- A cross piece for a small robot. A 9 V block slides lengthwise through it; it carries the block at its middle and ties the two side walls.
- Datum: the battery's axis; x across, y up.
- Battery: 26.5 wide, 17.5 high, 45 g. It goes in and out by hand, and must stay in line when its free end strikes a wall.
- Side walls: inner faces at x = ±25.0 on y = 0 at the piece's front face, spreading 0.56 mm for each mm down and 0.29 mm for each mm toward the robot's tail. The joint has to be soldered.
- Roof board: underside at y = 12.9. Small electronic parts hang from it near the centre line.
- Floor: y = -16.6; keep 2 mm clear.
- It is pushed up into place from below, after the walls are joined.
- Quantity: 10,000 a year.

The walls are soldered, so this is a circuit board too, 1.0 mm FR4 with copper only where it is joined. Routing it beside other boards needs no tool of its own.

- The window is 27 x 18 mm, which gives the battery 0.25 mm of play on every side. It slides by hand yet stays in line.
- Below the window a 3.5 mm sill carries the battery's weight, 0.44 N. It ends at y = -12.5, some 4 mm above the floor.
- The top is open over the middle 21 mm, where parts hang from the roof board. What remains are two horns that reach 3 mm over the battery's upper corners and keep it from lifting.
- The outer edges follow the spreading walls. They are cut square, so they touch at the front face and stand 0.3 mm off at the rear one, which the solder fills. At the axis 11.5 mm of board stands between window and wall.
- Toward the walls the lower edge rises to y = -7.5.
- Corners are rounded 1 mm for the router.

The model, in OpenSCAD:

```openscad
// Cradle. A cross board that the battery slides through: it carries the battery at its middle, and ties the sides.
// x is across, y up, and z points to the robot's nose; the battery's axis is at y = -11 here.

$fn = 96;

LEFT = 1;
BOARD = 1.0;
TAPER = 12.5;  // of each of the top board's long edges
LEAN = 30;  // of the side boards, out from square
LEDGE = 0.3;  // so much of a side board's edge lies under the top board
ROUTER = 1.0;
REAR_Y = 50;
REAR_HALF = 23;
TOP_SLOT_Y = 4.5;
SIDE_SLOT_DOWN = 11;
CELL_WIDE = 26.5;
CELL_THICK = 17.5;
// the battery's axis and this board's lower corners at the walls, below y = 0
SNAP_DOWN = 11;
BRACE_DOWN = 18.5;
CRADLE_BACK = 24;  // behind the battery board, a cross board that holds the battery's terminals
CRADLE_PLAY = 0.25;  // round the battery
SILL = 3.5;  // under it
HORN = 3;  // over its upper corners

function pos(x = 0, y = 0, z = 0) = [
    [1, 0, 0, x],
    [0, 1, 0, y],
    [0, 0, 1, z],
    [0, 0, 0, 1]
];

function turn_x(angle) = [
    [1, 0, 0, 0],
    [0, cos(angle), -sin(angle), 0],
    [0, sin(angle), cos(angle), 0],
    [0, 0, 0, 1]
];

function turn_z(angle) = [
    [cos(angle), -sin(angle), 0, 0],
    [sin(angle), cos(angle), 0, 0],
    [0, 0, 1, 0],
    [0, 0, 0, 1]
];

function point(place, x = 0, y = 0, z = 0) =
    let (p = place * [x, y, z, 1]) [p[0], p[1], p[2]];

function way(place, x, y, z) = point(place, x, y, z) - point(place);

// A place on a side board, in that board's own x and y.
function flat(hand, along, down) = [-hand * along, -down];

// A side board under the top board's face: the top board rests on its edge.
function side(hand) =
    pos(hand * REAR_HALF, REAR_Y, -BOARD)
    * turn_z(hand * (90 - TAPER))
    * turn_x(90 - LEAN)
    * pos(0, 0, -LEDGE);

function on_side(hand, at, z = BOARD / 2) =
    let (p = flat(hand, at[0], at[1])) point(side(hand), p[0], p[1], z);

BRACE_TILT = atan(tan(LEAN) * sin(TAPER));
BRACE = pos(0, TOP_SLOT_Y, -BOARD / 2) * turn_x(90 - BRACE_TILT) * pos(0, BOARD / 2, -BOARD / 2);
BRACE_NORMAL = way(BRACE, 0, 0, 1);
SLOT_ALONG = ((point(BRACE, z = BOARD / 2) - on_side(LEFT, [0, 0])) * BRACE_NORMAL)
    / (way(side(LEFT), -1, 0, 0) * BRACE_NORMAL);
BRACE_TOP = BOARD + BOARD / 2 * tan(BRACE_TILT);
BRACE_FLARE = asin(way(side(LEFT), 0, -1, 0)[0]);
SEAT_REACH = on_side(LEFT, [SLOT_ALONG, SIDE_SLOT_DOWN], 0) - point(BRACE);
SEAT = [
    SEAT_REACH * way(BRACE, 1, 0, 0),
    SEAT_REACH * way(BRACE, 0, 1, 0),
    SEAT_REACH * BRACE_NORMAL
];
SKEW = acos(way(side(LEFT), -1, 0, 0) * BRACE_NORMAL);
SEAT_BACK = (BOARD - SEAT[2]) * tan(SKEW);

// A place where the battery board's edge meets a side board, or the like place on a board so far behind; y points out to the side board.
function brace_edge(hand, back = 0) =
    pos(hand * SEAT[0], SEAT[1])
    * turn_z(-hand * (90 - BRACE_FLARE))
    * pos(0, back * tan(SKEW) - SEAT_BACK);

// Where a cross board meets the left side board, so far below y = 0.
function shoulder(down, back = 0) =
    let (seat = point(brace_edge(LEFT, back)))
    [seat[0] + (down + seat[1]) * tan(BRACE_FLARE), -down];

function mirrored(corners) = concat(
    corners,
    [for (i = [len(corners) - 1 : -1 : 0]) [-corners[i][0], corners[i][1]]]
);

wide = CELL_WIDE + 2 * CRADLE_PLAY;
high = CELL_THICK + 2 * CRADLE_PLAY;
top = BRACE_TOP - CRADLE_BACK * tan(BRACE_TILT);
outline = mirrored([
    [wide / 2, -SNAP_DOWN - high / 2 - SILL],
    shoulder(BRACE_DOWN, CRADLE_BACK),
    shoulder(top, CRADLE_BACK),
    [wide / 2 - HORN, -top],
    [wide / 2 - HORN, -SNAP_DOWN + high / 2],
    [wide / 2, -SNAP_DOWN + high / 2],
    [wide / 2, -SNAP_DOWN - high / 2]
]);

module board() {
    linear_extrude(BOARD)
        offset(r = ROUTER) offset(delta = -ROUTER)  // outer corners
        offset(r = -ROUTER) offset(delta = ROUTER)  // inner corners
        polygon(outline);
}

board();
```
